Six cables cross a chassis hinge on one side of a vehicle in slack bows, and two more branch off to a wheel just before it. A holder on each side of the hinge must fix them, so that the bows neither creep nor rub on each other. Two per vehicle, 400 a year.

It mounts on an upright hexagonal aluminium pillar, 14 mm across flats, with one flat facing outboard. Datum is the pillar's axis and its top end, which touches the deck's underside.

- Up to four cables run 16 mm inboard of the axis: 9, 6, 9 and 6 mm thick, at 54, 43, 32 and 21 mm below the top.
- Four run 9 mm below the top: 4, 3, 4 and 7 mm thick, at 57, 50, 42 and 33 mm inboard.

The outer cover is 38 mm outboard. The pillar is already fixed when the holder goes on, and the cables come with their plugs fitted. The hinge moves 4° each way.

Eight lanes of several sizes on two sides of an L, plus a clamp, suit PA12 powder printing: 400 a year wouldn't pay for a mould, and the nylon flexes enough to snap.

The web is an L-shaped plate 6 mm thick. Each lane is 0.3 mm wider than its cable, with a mouth three quarters of the cable's thickness, so the cable snaps in sideways and its plug never has to pass. Side lanes open inboard and top lanes upward.

A collar 60 mm high slides down over the pillar. Its hexagonal bore keeps the comb from turning. A 2 mm slit and one M4 screw through the ears clamp it at any height. The ears point outboard and reach 22 mm, clear of the cover. The comb's top lies 2 mm below the pillar's.

With 0.3 mm of play the lanes keep the cables apart but don't grip them, so lanes alone would let the bows creep. Each cable therefore gets a 2.5 mm wide cable tie drawn tight round it on both sides of the web, close against the comb: up to 16 ties a comb. A tie is about 1.1 mm thick, so it can't follow its cable through the lane. The heads lie on the lanes' open side.

The collar has a flat on its inboard side, 10 mm from the axis, to make room for these ties. Fully round, it would leave only 0.7 mm between itself and the 9 mm cables at the web's faces. The flat leaves 1.5 mm, and 2.9 mm of wall.

The model, in CadQuery:

```python
"""Far comb. The origin is on the pillar's axis at floor level, 236 mm below the pillar's top; +y points outboard.
PILLARS and the lanes give y from the vehicle's middle."""

import math

import cadquery as cq

CLEAR = {3: 3.4, 4: 4.5, 5: 5.5, 6: 6.6, 8: 9, 10: 11}
PILLARS = [(165, 352), (365, 278)]
PILLAR_AF = 14
COMB_T, COMB_Z, COMB_COLLAR, COMB_EAR = 6, (174, 234), 22.4, 16
COMB_FLAT = 10  # from the axis to the collar's inboard flat, which makes room for the ties round the 9 mm cables
EDGE_LANE, EDGE_LANES = 336, {-1: [(182, 9), (193, 6), (204, 8), (214, 8)], 1: [(182, 9), (193, 6), (204, 9), (215, 6)]}  # cables along each side: y, then z and diameter
TOP_LANE, TOP_LANES = 227, [(295, 4), (302, 3), (310, 4), (319, 7)]  # z, then y and diameter

COMB_SCREW = (0, COMB_EAR, sum(COMB_Z) / 2)
side = 1

(low, high), pillar_y = COMB_Z, PILLARS[0][1]
edge, tip, under = EDGE_LANE - pillar_y - 7, TOP_LANES[0][0] - pillar_y - 6, TOP_LANE - 7

comb = (
    cq.Workplane("YZ")
    .polyline([(0, low), (0, high), (tip, high), (tip, under), (edge, under), (edge, low)])
    .close()
    .extrude(COMB_T / 2, both=True)
    .edges("|X")
    .fillet(2)
)
for y, z, d, turn in [*((EDGE_LANE, z, d, 90) for z, d in EDGE_LANES[side]), *((y, TOP_LANE, d, 0) for y, d in TOP_LANES)]:
    lane = cq.Workplane("YZ", origin=(0, y - pillar_y, z)).transformed(rotate=(0, 0, turn))
    comb = comb.cut(lane.circle(d / 2 + 0.15).extrude(COMB_T, both=True))
    comb = comb.cut(lane.center(0, 9 / 2).rect(0.75 * d, 9).extrude(COMB_T, both=True))

base = cq.Workplane("XY", origin=(0, 0, low))
collar = (
    base.circle(COMB_COLLAR / 2)
    .extrude(high - low)
    .cut(base.center(0, -COMB_FLAT - COMB_COLLAR / 2).rect(COMB_COLLAR, COMB_COLLAR).extrude(high - low))
)
ear = base.box(2 * COMB_T, COMB_EAR + 6, high - low, centered=(True, False, False))
bore = base.polygon(6, (PILLAR_AF + 0.2) / math.cos(math.pi / 6)).extrude(high - low)
slit = base.box(2, 2 * COMB_EAR, high - low, centered=(True, False, False))
screw = cq.Workplane("YZ", origin=COMB_SCREW).circle(CLEAR[4] / 2).extrude(COMB_COLLAR, both=True)

result = comb.union(collar).union(ear).cut(bore).cut(slit).cut(screw)
```
